The cat enters a litter drum through a hole in its curved wall. Please design the trim that covers the hole's raw edge and forms the sill.

Datum: the drum's axis, x along it, y forward, z up. The drum's skin has a radius of 248 at x = 0, falling to 239 at x = ±95 and 227 at x = ±135. The hole is 220.6 wide and 235.6 high, with 67.8 corner radii, centred at z = 31. The drum turns inside a cradle that clears its skin by 4.5 mm.

Four fixed barbs are there to hold the part. One at each side has its tip at x = ±109.2, from 226 to 229.5 mm out along a line that rises forward at 15 degrees from the axis, and reaches 10 below that line. Two under the sill, at x = ±30, are 6 wide, with upright holding faces at y = 219.4 and tips at z = -85.3.

A 10 kg cat springs off the sill with 200 N downward, and may drag it outward. No edge may catch fur or claws. 30,000 a year.

Claws, urine and wiping suggest PP, which also bends enough to snap on. The part is a flange on the drum's skin and a lining through the hole, in one injection moulding.

The flange reaches 20 mm round the opening and is 1.8 mm thick, which leaves 2.7 mm to the cradle as the drum turns. The lining is about 2.4 mm thick and goes 14 mm deep, so the raw edge is covered and the opening is still about 215 x 230 mm.

The cat's push goes down through the lining onto the edge of the hole. A drag outward could pull the sill off the drum and into the cradle's rim. So two pockets under the sill, each 8 x 3.8 mm, drop over the barbs there, with about 1 mm of hold behind their upright faces. Recesses in the sides take the other two. Three slides form these pockets; the visible face lies in the cavity.

Left plain, the edges would catch claws and fur: the mouth's edge is then a sharp corner of about 70 degrees at the sill and 55 at the top, and the flange ends in a square step 1.8 mm high. So both edges have a radius of 1.5 mm. Under the flange's round about 1 mm of its edge still stands on the skin, leaning back by 20 degrees or more. The lining's inner end stands out inside the drum, and its outer edge would be a sharp corner too, of about 70 degrees at the sill and 50 at the top. Both edges of that end have a radius of 1 mm, which the lining's 2.4 mm has room for.

The model, in CadQuery:

```python
"""Entrance bezel."""

import math
import cadquery as cq

THIN = 2.5
DRAFT = 0.6  # degrees, on the lining, the flange's edge and the sill's pockets
GAP = 0.3  # at the seams between mouldings
FAR = 400

TILT = 15  # degrees, of the line on which the side barbs lie
CROWN = [(0, 248), (50, 246), (95, 239), (135, 227), (167, 210), (190, 189), (200, 167), (206, 138), (211, 104)]  # x, radius
DOOR, DOOR_R, DOOR_RISE, BEZEL, BEZEL_T, BEZEL_DEPTH = (215, 230), 65, 31, 20, 1.8, 14
BARB_X, BARB_Y, BARB_L = DOOR[0] / 2 + THIN + GAP, (226, 229.5), 10  # on the drum, at each side of the entrance
SILL_Z = DOOR_RISE - DOOR[1] / 2  # from the axis, as the drum stands at home
SILL_BARB_X = 30
SILL_BARB_Y = (219.4, 225.4)
SILL_BARB_Z = SILL_Z - 1.3
SILL_POCKET = (8, 3.8)  # for each of them, under the bezel's sill
EDGE_ROUND, END_ROUND = 1.5, 1  # against catching claws and fur: round the mouth and the flange, and on both edges of the lining's inner end


def beside(points, distance):
    """The points of a curve, moved to its left."""
    curve = cq.Edge.makeSpline([cq.Vector(*p) for p in points])
    # the spline's parameter at each point is the length of the chords up to it
    params = [0.0]
    for p, q in zip(points, points[1:]):
        params.append(params[-1] + math.dist(p, q))
    ways = [curve.tangentAt(t, mode="parameter") for t in params]
    return [(u - way.y * distance, v + way.x * distance) for (u, v), way in zip(points, ways)]


def barrel(grow=0.0):
    """The drum's crowned body about x, with its ends left long."""
    line = beside([(-x, r) for x, r in CROWN[:0:-1]] + CROWN, grow)
    return (
        cq.Workplane("XY")
        .transformed(rotate=(105, 0, 0))
        .spline(line)
        .lineTo(line[-1][0], 0)
        .lineTo(line[0][0], 0)
        .close()
        .revolve(360, (0, 0, 0), (1, 0, 0))
    )


def outline(grow):
    """The entrance's outline, a rectangle with round corners."""
    return cq.Sketch().rect(DOOR[0] + 2 * grow, DOOR[1] + 2 * grow).vertices().fillet(DOOR_R + grow)


def doorway(grow, draft):
    """The entrance's outline, drawn through the front of the drum as it stands at home."""
    depth = 270 - 150
    lean = depth * math.tan(math.radians(draft))
    return (
        cq.Workplane("XZ", origin=(0, 270, DOOR_RISE))
        .placeSketch(outline(grow), outline(grow - lean).moved(cq.Location(cq.Vector(0, 0, depth))))
        .loft(ruled=True)
    )


# The recess in the bezel's side that a barb snaps into
barb_pocket = (
    cq.Workplane("XY", origin=(BARB_X - 1.4, BARB_Y[0] - 0.1, -BARB_L - 0.5))
    .box(FAR - (BARB_X - 1.4), BARB_Y[1] - BARB_Y[0] + 0.3, BARB_L + 1, centered=False)
    .rotate((0, 0, 0), (1, 0, 0), TILT)
)

# The recess under the bezel's sill that one of the two lower barbs snaps into; it widens downward
sill_top = SILL_BARB_Z + GAP
sill_depth = sill_top - (SILL_Z - 2 * BEZEL)
sill_lean = sill_depth * math.tan(math.radians(DRAFT))
sill_pocket = (
    cq.Workplane("XY", origin=(SILL_BARB_X, SILL_BARB_Y[0] - 0.05 + SILL_POCKET[1] / 2, sill_top))
    .rect(*SILL_POCKET)
    .workplane(offset=-sill_depth)
    .rect(SILL_POCKET[0] + 2 * sill_lean, SILL_POCKET[1] + 2 * sill_lean)
    .loft(ruled=True)
)

flange = doorway(BEZEL, -DRAFT).intersect(barrel(BEZEL_T)).cut(barrel(0.05))
lining = doorway(THIN + GAP, DRAFT).intersect(barrel(1)).cut(barrel(-BEZEL_DEPTH))
bezel = flange.union(lining).cut(doorway(0.4, DRAFT))
for pocket in (barb_pocket, sill_pocket):
    bezel = bezel.cut(pocket).cut(pocket.mirror("YZ"))

# of the faces that follow the drum, the visible one is the largest and the lining's end the smallest
bezel = bezel.faces("%REVOLUTION").sort(lambda f: f.Area()).last().edges().fillet(EDGE_ROUND)
bezel = bezel.faces("%REVOLUTION").sort(lambda f: f.Area()).first().edges().fillet(END_ROUND)

result = bezel
```
